- Carries a robot on the inside of its rubber track, or holds up the track's upper run.
- Needed: 420 a year, 14 to a robot.
- Datum: the track's middle plane.
- Runs on two sealed ball bearings, 12 × 28 × 8 mm, whose outer end faces lie 20.5 mm either side of the datum. A 25 mm spacer, 16.5 mm across, keeps their inner rings apart.
- An M12 bolt goes through them. Its head, 18 mm across and 12 mm high, bears on the inner ring of the outer bearing; on the other side a fixed spacer up to 26 mm across comes in to the bearing.
- Track: 85 mm wide, running at 40 mm radius. Guide lugs 20 mm wide and 8 mm high follow its middle.
- Worst load: half of a 118 kg robot on one wheel at a stair's edge, 580 N. About 480 rev/min.
- Works in mud and water.

The guide lugs need a free path down the middle, so this is a twin wheel: two treads, each 22 mm wide, with a 28 mm gap between them. That gives the lugs 4 mm a side. Making both treads in one piece keeps the two bearing seats in line and saves a joint.

Aluminium 6061-T6 bar is turned in two chuckings to 80 mm across and 72 mm wide. A core 36 mm across joins the treads, well clear of the lugs' tips. Each end has a seat 8 mm deep with a slight press on the bearing, and a shoulder behind it.

The outer faces are recessed by 15.5 mm. The bolt's head, 12 mm high, disappears in one recess and the fixed spacer enters the other. The rims stay 4.5 mm thick. Five 13 mm holes lighten the webs; they pass 2 mm outside the core.

CAD program (CadQuery, mm):

```python
"""Road wheel. A twin wheel; the track's guide lugs run between its discs."""

import cadquery as cq

LEAD_IN = 0.4
SEAT = 0.02  # interference of a bearing's outer ring in its seat, on the diameter
WHEEL_R = 40
WHEEL_W = 72
DISC_W = 22
WHEEL_RECESS = 15.5

half, web, bore = WHEEL_W / 2, WHEEL_W / 2 - WHEEL_RECESS, (28 - SEAT) / 2
upper = [
    (18, half - DISC_W),
    (WHEEL_R, half - DISC_W),
    (WHEEL_R, half - 1),
    (WHEEL_R - 1, half),
    (WHEEL_R - 4.5, half),
    (WHEEL_R - 4.5, web),
    (bore + LEAD_IN, web),
    (bore, web - LEAD_IN),
    (bore, web - 8),
    (12, web - 8),
]

wheel = (
    cq.Workplane("XZ")
    .polyline(upper + [(r, -z) for r, z in upper[::-1]])
    .close()
    .revolve(360, (0, 0), (0, 1))
)

lightening = (
    cq.Workplane("XY", origin=(0, 0, -half))
    .polarArray(53 / 2, 90, 360, 5)
    .circle(13 / 2)
    .extrude(WHEEL_W)
)

result = wheel.cut(lightening)
```
